A gantry over a kiln track stands on six of these uprights, and we need 36 a year. Measured from the hall floor, each one stands on a 450 mm square foot plate whose top is at 55 mm, and carries a 250 mm wide head plate whose underside is at 4,105 mm. On four of them, a tie 120 wide and 200 high and diagonals 100 mm square are welded to one side.

The worst-placed upright carries 50 kN down and, when the load trolleys start together, 4.5 kN sideways at 4,495 mm. It has no brace in that direction. The hall is dry and dusty.

The load is mostly a sideways push on a tall cantilever, and it can come from any side, so I use square tube. The plates fix its length at 4,050 mm.

A 200 × 200 × 6 tube has a section modulus of about 283,000 mm³. The push gives 4.5 kN × 4.44 m = 20 kN m, or 71 MPa, and the 50 kN adds 11 MPa. Stiffness is the tighter side: standing alone, the upright gives about 22 mm at the rail, and half that if the cross beam brings in the opposite one. That is brief sway while the trolleys start, not a lasting error, and I accept it.

The flat 200 mm faces take the tie and diagonals with plain fillet welds. S355 tube is sawn square at both ends and painted after welding. It has no holes, so one piece serves all six places.

The model, in OpenSCAD:

```openscad
// Column, upright along z; z = 0 is at its mid-length, 2,080 mm above the hall floor.

$fn = 96;

eps = 1;

// a length of stock, centred on its own z axis
w = 200;
h = 200;
wall = 6;
length = 4050;

module rounded_rectangle(w, h, r) {
    offset(r = r)
        square([w - 2 * r, h - 2 * r], center = true);
}

// The cross-section of a stock bar.
module section() {
    difference() {
        rounded_rectangle(w, h, 2 * wall);
        rounded_rectangle(w - 2 * wall, h - 2 * wall, wall);
    }
}

linear_extrude(height = length, center = true)
    section();
```
